The head of a vegetable peeler is carried by this closure at the front of its tubular handle. Measured back from the cap's front face, the tube has a 19.0 mm bore that ends in a 0.3 mm step at 8 mm, and its 0.5 mm thick lip can be rolled inwards from about 4 mm; the head's two flat tangs, together 7.5 by 3.0 mm, pass through the centre and end 2.2 mm behind the face, while the 9 mm wide necks in front of them bear on it. The joint must hold a 200 N straight pull and a rocking moment of about 1.1 N·m from the blades, and let no water into the handle in daily dishwashing, on 300,000 tools a year.

Rocking of the head bends the face, so the cap is drawn from 1.2 mm 304 sheet. It is a cup 8 mm deep, open at the back, so that the tangs can be welded from inside; the weld also closes the slot. The slot is 7.6 by 3.1 mm, 0.1 mm larger than the tangs, and is pierced after drawing so that the draw can't distort it.

The skirt is 19.08 mm across, 0.08 mm tight in its bore, and seals there as a core plug does. Its rim lands on the tube's step. Towards the front the wall steps in by 1 mm through a 2 mm radius and a 0.8 mm hollow, which makes a rounded shoulder for the rolled lip to close over. The cap is then held both ways, and its flat face stands ahead of the lip, where the necks can bear on it.

The part in OpenSCAD (millimetres):

```openscad
// Front cap.

$fn = 96;

SEAT_D = 19;  // the tube's seat gives the cap a fit and a step to land on, and thins the lip for rolling
FRONT_ROLL = 50;
FRONT_CAP_R = 2;
FRONT_CAP_T = 1.2;
FRONT_CAP_H = 8;
CAP_TIGHT = 0.08;  // the cap seals in its seat as a core plug does
STRIP_T = 1.5;
TANG_W = 7.5;
TANG_PLAY = 0.1;
CAP_D = SEAT_D + CAP_TIGHT;
CAP_STEP = (2 * FRONT_CAP_R - FRONT_CAP_T) * (1 - cos(FRONT_ROLL));
eps = 0.01;

// Points of an arc about c, from angle a to angle b; skip leaves out that many points at each end.
function arc(c, r, a, b, skip = 0) =
    let (n = ceil(abs(b - a) * $fn / 360))
    [for (i = [skip : n - skip]) let (t = a + (b - a) * i / n) c + r * [cos(t), sin(t)]];

// The outside of the front cap, its face on z = 0: a crown, the shoulder under the lip, and the skirt.
// inset moves the crown and the skirt inwards.
module front_form(height, inset = 0) {
    cove_r = FRONT_CAP_R - FRONT_CAP_T;
    corner_x = CAP_D / 2 - CAP_STEP - FRONT_CAP_R;
    shoulder_z = FRONT_CAP_R + (cove_r + FRONT_CAP_R) * sin(FRONT_ROLL);
    rotate_extrude()
        polygon(concat(
            [[0, inset]],
            arc([corner_x, FRONT_CAP_R], FRONT_CAP_R - inset, -90, 0),  // corner
            arc([corner_x + FRONT_CAP_R + cove_r, FRONT_CAP_R], cove_r + inset,
                180, 180 - FRONT_ROLL, skip = 1),  // cove
            arc([CAP_D / 2 - FRONT_CAP_R, shoulder_z], FRONT_CAP_R - inset, -FRONT_ROLL, 0),  // shoulder
            [[CAP_D / 2 - inset, height], [0, height]]
        ));
}

module cup(height, t) {
    difference() {
        front_form(height);
        front_form(height + eps, inset = t);
    }
}

module cap() {
    difference() {
        cup(FRONT_CAP_H, FRONT_CAP_T);
        cube([TANG_W + TANG_PLAY, 2 * STRIP_T + TANG_PLAY, FRONT_CAP_H], center = true);
    }
}

cap();
```
